Four pairs of nested compression springs close a gripper's jaws, and each pair needs guiding and a hard seat at its fixed end. That end lies in a 17.5 mm blind pocket in an aluminium housing. From the pocket's floor, the moving steel seat at the springs' other end stands 52.5 mm away with the jaws closed and 38.1 mm open; the springs need 51.5 mm of the closed distance. The outer spring is 17 mm across and 86 mm long when free. The inner has a 9.9 mm bore and is 90 mm long when free. A pair presses with 155 to 218 N. Mass counts, and 6,000 are needed a year.

The inner spring is about eight times as long as its mean diameter, so it would buckle unguided. A 9.5 mm stem inside it leaves 0.2 mm a side, and the inner spring in turn steadies the outer.

The pin is 37 mm long overall. With the jaws open that stops 1.1 mm short of the moving seat.

Its head is 17.3 mm wide and 1 mm thick, just the length that the springs can spare. It spreads their ends over the aluminium, which the wire would otherwise dig into. The springs trap the head in its pocket, so the pin needs no other fastening.

I turn it from free-cutting steel 11SMnPb30, which suits 6,000 pieces a year from bar. A 7.5 mm bore right through takes out about 13 g and leaves 1 mm of wall, enough for a guide that carries no end load. The pin is tumbled so that no burr scores the springs, then blackened.

The model, in build123d:

```python
"""Spring guide pin. Hollow; its head is the spring's steel seat in the housing."""

from build123d import *

LEAD, SMALL_LEAD = 0.5, 0.3                         # lead-in chamfers
PIN, PIN_BORE, PIN_LENGTH = 9.5, 7.5, 37
PIN_HEAD, PIN_HEAD_THICK = 17.3, 1
STAND = (Align.CENTER, Align.CENTER, Align.MIN)

with BuildPart() as p:
    Cylinder(PIN / 2, PIN_LENGTH, align=STAND)
    chamfer(p.edges().sort_by(Axis.Z)[-1], LEAD)
    Cylinder(PIN_HEAD / 2, PIN_HEAD_THICK, align=STAND)
    chamfer(p.edges().sort_by(Axis.Z)[0], SMALL_LEAD)
    Cylinder(PIN_BORE / 2, PIN_LENGTH, align=STAND, mode=Mode.SUBTRACT)

result = p.part
```
